A row of circuit boards stands on a flat upright plate on a rail trolley, and needs a rainproof cover. The plate's front face is the datum. The tallest socket reaches 28.1 mm from it, and the boards with their plugs fill a field of about 350 × 68 mm. M3 nuts in the plate lie at (±184, ±40) and (±62, ±40) from its centre. A foam seal 3 mm thick and 4 mm wide sits on the plate, inside those screws, and wants to be squeezed to 2 mm. A roof covers the seam at the top, 48.5 mm above the centre, and reaches 16.5 mm out from the front face. Moisture that gets in must find a way out. We make three a year.

The cover must clear 28.1 mm, press a seal evenly and cost no tooling. I have it sintered in PA12 as a tub, 376 × 88 mm and 32 mm deep, with 2 mm walls. That leaves 1.9 mm over the tallest socket and 4.5 mm under the roof.

Eight pillars, 8 mm square, run the full depth, so long M3 screws clamp solid nylon and can't buckle the walls. The four middle ones keep the long sides from bowing off the seal, and their 3.4 mm holes place the cover. The four end holes are 4.5 mm, with a washer under each head: sintered PA12 holds its length to about 0.3%, which can put them 0.55 mm off their nuts, and 3.4 mm would give an M3 screw only 0.2 mm. Washer, cover and plate come to 34 mm there, so these four screws are M3 × 40; at 35 mm they would end inside their nuts.

The rim has a ledge 2 mm down and 4.5 mm wide that squeezes the foam by a third. The 1.5 mm lip outside it meets the plate and sets that squeeze, however hard the screws are turned. The ledge is an undercut, which powder printing makes without supports. Three holes drain the underside, one in the middle and one 123 mm to each side. The two middle pillars stand 6 mm above the wall inside, so with the middle hole alone water would stay in beyond them, up to 6 mm deep. All three are 5 mm wide, since water can bridge a 2 mm hole.

The model, in build123d:

```python
"""Head cover. The origin lies on its outside; +Y is its underside."""

from build123d import *

SHEET = 1.52
CLEAR = {3: 3.4, 4: 4.5, 5: 5.5, 6: 6.6, 8: 9}
BOX_WALL = 2
BOX_CORNER = 4
SEAL_W = 4
SEAL_GAP = 2
SEAL_LIP, SEAL_PLAY, RIM_H = 1.5, 0.25, 4  # the lip round the gasket stops against the plate
HOUSING_D = 33.5
COVER_L, COVER_H, COVER_PILLAR, COVER_MIDDLE, DRAIN_D = 376, 88, 8, 62, 5
END_HOLE = 4.5  # leaves room for the print's error in length; a washer goes under each head
DRAIN_X = 123  # the middle pillars dam the underside, so each stretch has its own drain
COVER_SCREWS = [(s * x, y * (COVER_H - COVER_PILLAR) / 2) for x in ((COVER_L - COVER_PILLAR) / 2, COVER_MIDDLE) for s in (-1, 1) for y in (-1, 1)]
COVER_PLAN = (COVER_L, COVER_H, COVER_SCREWS, COVER_PILLAR)


def within(plan, from_wall, from_pillar):
    """The room that stays so far from a housing's outside and from its pillars."""
    length, width, pillars, pillar = plan
    with BuildSketch() as room:
        Rectangle(length - 2 * from_wall, width - 2 * from_wall)
        with Locations(*pillars):
            Rectangle(pillar + 2 * from_pillar, pillar + 2 * from_pillar, mode=Mode.SUBTRACT)
        fillet(room.vertices(), 2)
    return room.sketch


def tub(plan, depth):
    """A printed housing, open toward +Z, where the plate lies. Its rim is rebated for a gasket that runs inside the screws."""
    ledge = SEAL_W + 2 * SEAL_PLAY
    with BuildPart() as housing:
        with BuildSketch():
            RectangleRounded(*plan[:2], BOX_CORNER)
        extrude(amount=depth)
        extrude(Plane.XY.offset(BOX_WALL) * within(plan, BOX_WALL, 0), amount=depth - BOX_WALL - RIM_H, mode=Mode.SUBTRACT)
        extrude(Plane.XY.offset(depth) * within(plan, SEAL_LIP + ledge, ledge), amount=-RIM_H, mode=Mode.SUBTRACT)
        extrude(Plane.XY.offset(depth) * within(plan, SEAL_LIP, 0), amount=-SEAL_GAP, mode=Mode.SUBTRACT)
    return housing.part


with BuildPart() as cover:
    add(tub(COVER_PLAN, HOUSING_D - SHEET))
    with Locations(*COVER_SCREWS[:4]):  # at the ends
        Hole(END_HOLE / 2)
    with Locations(*COVER_SCREWS[4:]):
        Hole(CLEAR[3] / 2)
    with Locations(*[Plane.ZX.offset(COVER_H / 2).shift_origin((x, COVER_H / 2, HOUSING_D / 2)) for x in (-DRAIN_X, 0, DRAIN_X)]):
        Hole(DRAIN_D / 2, BOX_WALL)

result = cover.part
```
